Visitors will touch the flippers of this museum ichthyosaur, so the left blade must feel soft all over and still follow its drive. One is needed. Measured outward from the flap axis, a steel spar 6 mm in diameter ends at 29 mm. Welded to it is a steel strip, 12 × 1.5 mm, that rises 12 degrees, sweeps back and ends near 113 mm; it has three 5 mm holes. The blade must grip both. It flaps 40 degrees each way and twists 45 degrees each way, past a wall whose outer face is 7.5 mm from the axis. This wall is 28 mm high, with the spar at its middle; the sheet bends back 40 degrees below it, and 30 degrees above it for a lip of 10 mm. Drive torque peaks at 0.9 N m in flap and 0.38 N m in twist. Stay within 175 mm of the axis.

Softness and a firm grip on the steel point to urethane rubber poured round spar and strip. For a single blade a simple mould will do, and no glue joint is needed. The rubber flows through the strip's three holes and keys itself there, and the strip's 12 mm width carries the twist.

The blade starts 17 mm out and tapers towards that end, to clear the wall at full flap. Just beyond, a bulb up to 27.5 mm thick covers the spar and its weld. Further out the section flattens to about 13 mm with a chord of some 50 mm, and sweeps back with the strip inside it.

The tip is at 140.5 mm, so the last 27 mm or so are rubber alone. That part gives way when it meets a hand or the table; the drive could press there with 0.9 / 0.14 = 6.4 N.

The root is not safe for fingers. At mid stroke it stands 9.5 mm off the wall, but at full upward flap the lip's edge reaches 7.5 cos 40° + 14 sin 40° + 10 sin 10° = 16.5 mm out along the spar, which leaves 0.5 mm. A finger caught there, at a lever of some 16 mm, is nipped with 0.9 / 0.016 = 56 N. No shape of the blade cures this, for even the bare spar closes to 14 cos 40° − 7.5 sin 40° − 3 = 2.9 mm from the wall's upper bend. So the drives must be switched off whenever visitors can reach it. The brief doesn't provide for that, and the lead engineer has to decide: either visitors touch only a still flipper and watch it move from behind a barrier, or the wall and the stroke must change.

The part in build123d (millimetres):

```python
"""Left flipper."""

import math
from build123d import *

RIGHT, LEFT = SIDES = -1, 1
X = Vector(1, 0, 0)
Y = Vector(0, 1, 0)


def polar(radius, angle):
    return radius * math.cos(math.radians(angle)), radius * math.sin(math.radians(angle))


SLIP = 0.02  # off a shaft, where a hub or an inner ring is pushed on
LEAD_IN, CENTRE_HOLE = 0.3, 2
SPAR_BEARING = (5, 6.9, 11, 5)
SPAR_SEAT = 8
GEAR_FACE = 5
GEAR_LENGTH = 10.5
GEAR_U = 47.5
SPAR_D, SPAR_FLAT, SPAR_HEAD, SPAR_SHOULDER, SPAR_TANG = 5, 0.5, 6, SPAR_SEAT - SPAR_BEARING[3], (20, 29)
SPAR_END = GEAR_U + GEAR_LENGTH
CORE_T, CORE_W, CORE_BEND, CORE_RISE, CORE_LENGTH, CORE_SWEEP = 1.5, 12, 1.5, 12, 85, 0.35
CORE_HOLES, CORE_HOLE_D = (30, 50, 70), 5  # the rubber keys into these
FLIPPER = [(17, -14, 17, -6, 11), (19, -17.5, 25.5, -6.5, 17), (22, -19.5, 29.5, -6.5, 21), (27, -21, 23, -6, 18.5), (34, -24, 13, -5.5, 13.5), (43, -31, 9, -4, 12.5), (58, -41, 7, 0.5, 14.5),
           (78, -48, 3.5, 5, 18), (98, -52.5, -3, 10, 21), (112, -55.5, -10.5, 13, 23), (124, -55.5, -19, 16.5, 24.5), (133, -55, -28, 19, 25), (138, -54, -38, 21, 25), (140.5, -51, -45, 22.5, 24.5)]
TOP = (Align.CENTER, Align.CENTER, Align.MAX)


def at(point, z_dir, x_dir=None):
    return Plane(origin=point, z_dir=z_dir, x_dir=x_dir).location


SPAR_IN_FLIPPER = at((0, 0, 0), -X, -Y)


def outline(corners):
    """A sketch from corners (x, y) or (x, y, radius)."""
    with BuildSketch() as sketch:
        Polygon(*[corner[:2] for corner in corners], align=None)
        for x, y, radius in (corner for corner in corners if len(corner) > 2):
            fillet(sketch.vertices().sort_by_distance((x, y, 0))[0], radius)
    return sketch.sketch


def bored(d, depth, places, lead_in=0):
    """Flat-ended holes, down from each place."""
    with Locations(*places):
        Cylinder(d / 2, depth, align=TOP, mode=Mode.SUBTRACT)
        if lead_in:
            Cone(d / 2, d / 2 + lead_in, lead_in, align=TOP, mode=Mode.SUBTRACT)


def centre_hole(z):
    """For the tailstock, in the upper end of a shaft."""
    with Locations((0, 0, z)):
        Cone(0, CENTRE_HOLE / 2, CENTRE_HOLE / 2 / math.tan(math.radians(30)), align=TOP, mode=Mode.SUBTRACT)


def turned(profile):
    """The section of a turned piece from (radius, z), ready to revolve about Z."""
    return Plane.XZ * outline(profile)


def stepped(steps, start=0.0, lead_in=LEAD_IN):
    """The (radius, z) of a shaft of (diameter, length) steps, chamfered at both ends."""
    points, z = [], start
    for d, length in steps:
        points += [(d / 2, z), (d / 2, z + length)]
        z += length
    (r0, z0), (r1, z1) = points[0], points[-1]
    return [(0, z0), (r0 - lead_in, z0), (r0, z0 + lead_in), *points[1:-1], (r1, z1 - lead_in), (r1 - lead_in, z1), (0, z1)]


def spar_profile():
    return stepped([(SPAR_HEAD, SPAR_TANG[1] + SPAR_SHOULDER), (SPAR_D - SLIP, SPAR_END - SPAR_SHOULDER)], -SPAR_TANG[1])


def make_spar():
    with BuildPart() as spar:
        revolve(turned(spar_profile()), Axis.Z)
        centre_hole(SPAR_END)
        with Locations((0, 0, -SPAR_TANG[0])):
            Box(SPAR_HEAD, SPAR_HEAD, SPAR_TANG[1], align=(Align.CENTER, Align.MIN, Align.MAX), mode=Mode.SUBTRACT)
        with Locations((SPAR_D / 2 - SPAR_FLAT, 0, GEAR_U + GEAR_FACE)):
            Box(2, SPAR_D, GEAR_LENGTH, align=(Align.MIN, Align.CENTER, Align.MIN), mode=Mode.SUBTRACT)
    return spar.part


def core_blade():
    """The plane of the core's underside beyond its bend."""
    cos, sin = polar(1, CORE_RISE)
    return Plane(origin=(SPAR_TANG[1] + (CORE_BEND + CORE_T) * sin, 0, (CORE_BEND + CORE_T) * (1 - cos)), x_dir=(cos, 0, sin), z_dir=(-sin, 0, cos))


def core_holes(side):
    return [(x, side * x * CORE_SWEEP) for x in CORE_HOLES]


def core_edge(side):
    """The blade's corners, from the bend outward. It is swept back like the flipper."""
    tip = side * CORE_LENGTH * CORE_SWEEP
    return [(0, -CORE_W / 2), (CORE_LENGTH, tip - CORE_W / 2, 3), (CORE_LENGTH, tip + CORE_W / 2, 3), (0, CORE_W / 2)]


def make_core(side):
    """X out along the spar. The blade bends up from the tang."""
    with BuildPart() as core:
        with Locations((SPAR_TANG[0], 0, 0)):
            Box(SPAR_TANG[1] - SPAR_TANG[0], CORE_W, CORE_T, align=(Align.MIN, Align.CENTER, Align.MIN))
        revolve(core.faces().sort_by(Axis.X)[-1], Axis((SPAR_TANG[1], 0, CORE_BEND + CORE_T), -Y), CORE_RISE)
        extrude(core_blade() * outline(core_edge(side)), CORE_T)
        bored(CORE_HOLE_D, CORE_T, [core_blade().location * Pos(x, y, CORE_T) for x, y in core_holes(side)])
    return core.part


def flipper_insert(side):
    """Spar and core as they lie in the flipper."""
    return [SPAR_IN_FLIPPER * make_spar(), make_core(side)]


def flipper_skin(side):
    with BuildPart() as skin:
        for x, y0, y1, z0, z1 in FLIPPER:
            with BuildSketch(Plane.YZ.offset(x)):
                with Locations((-side * (y0 + y1) / 2, (z0 + z1) / 2)):
                    Ellipse((y1 - y0) / 2, (z1 - z0) / 2)
        loft()
    return skin.part


side = LEFT

skin, insert = flipper_skin(side), flipper_insert(side)
with BuildPart() as flipper:
    add(skin)
    for piece in insert:
        add(piece, mode=Mode.SUBTRACT)

result = flipper.part
```
